Two of these, in line, are the hinge of a drone's folding arm. Nothing may join them across the middle, because power leads pass there.

Datum: the outer face of the moving half's cheek, z outward. The cheek is aluminium, 5 mm thick, and may be tapped. The fixed half's lug begins at z = 0.2 mm and has a reamed 7 mm bore. A round cover slides over the hinge and leaves 5.0 mm above the cheek at 2.5 mm from the hinge's axis, but only 3.8 mm at 3.5 mm. When the unlocked arm meets a 3 g bump, 610 N pushes sideways on each piece. The arm swings 135 degrees by hand, in wet and mud. Fitted from outside with a key. 3,200 a year.

The piece is a stud with a shoulder. The shoulder is tightened on the cheek, so the piece turns with the arm and only its journal moves in the lug. It can't wander inward to the leads. Each swing drags on the journals and tends to unscrew one of the two pieces, so the thread is set with medium threadlocker, kept off the journal.

The journal is 6.94 mm in diameter, for 0.06 mm of play, and 3.6 mm long. With 3.4 mm of it in the lug, 610 N makes 610/(6.94 × 3.4) = 26 MPa. A 1 mm chamfer above it follows the cover's curve, and the top ends at 4.6 mm.

The stud must stop inside a 5 mm cheek, so it is 4.9 mm long. M5 × 0.5 gives seven full threads between the relief and the end's chamfer, where the coarse pitch gives four. A 3 mm hexagon is broached in the top, 2.4 mm deep. The broach cuts 2.3 mm³ of chips, which need room under it. A pilot hole only 0.3 mm deeper than the hexagon would hold 2.1 mm³, and the broach would stop short. So the pilot is flat-bottomed and goes 1 mm deeper, which makes room for 6.8 mm³, three times the chips' solid volume, and leaves 1.2 mm of solid metal above the shoulder's face. Stainless 303 turns well and doesn't rust in the bore.

The model, in build123d:

```python
"""Pivot screw. Its shoulder, at z = 0, is screwed down on the moving half's cheek, and its journal turns in the fixed half's lug. It can't move inward, and the shut cover lies over it."""

from build123d import *

PIVOT_HOLE = 7
PIVOT_PLAY = 0.06
PIVOT_JOURNAL, PIVOT_CROWN, PIVOT_KEY, PIVOT_CHIP_ROOM = 3.6, 1, (3, 2.4), 1  # the journal's length, its chamfer, its hexagon socket, and the pilot hole's depth below that, for the broach's chips
PIVOT_THREAD = 5
PIVOT_STUD = 4.9
PIVOT_RELIEF = (4.3, 0.9)
CUT = Mode.SUBTRACT


def outline(*points, plane=Plane.XZ):
    """A polygon; on the default plane, the (radius, z) section of a round piece."""
    with BuildSketch(plane) as sketch:
        Polygon(*points, align=None)
    return sketch.sketch


def rod(start, end, d):
    """A cylinder from point to point."""
    run = Vector(end) - Vector(start)
    return Solid.make_cylinder(d / 2, run.length, Plane(start, z_dir=run))


PIVOT_D, PIVOT_TOP = PIVOT_HOLE - PIVOT_PLAY, PIVOT_JOURNAL + PIVOT_CROWN

r, stud, (neck, relief), (key, depth) = PIVOT_D / 2, PIVOT_THREAD / 2, PIVOT_RELIEF, PIVOT_KEY
with BuildPart() as screw:
    revolve(outline((0, PIVOT_TOP), (r - PIVOT_CROWN, PIVOT_TOP), (r, PIVOT_JOURNAL), (r, 0), (neck / 2, 0), (neck / 2, -relief), (stud, -relief),
                    (stud, stud - neck / 2 - PIVOT_STUD), (neck / 2, -PIVOT_STUD), (0, -PIVOT_STUD)))
    with BuildSketch(Plane.XY.offset(PIVOT_TOP)):
        RegularPolygon(key / 2, 6, major_radius=False)
    extrude(amount=-depth, mode=CUT)
    add(rod((0, 0, PIVOT_TOP - depth - PIVOT_CHIP_ROOM), (0, 0, PIVOT_TOP - depth), key - 0.05), mode=CUT)

result = screw.part
```
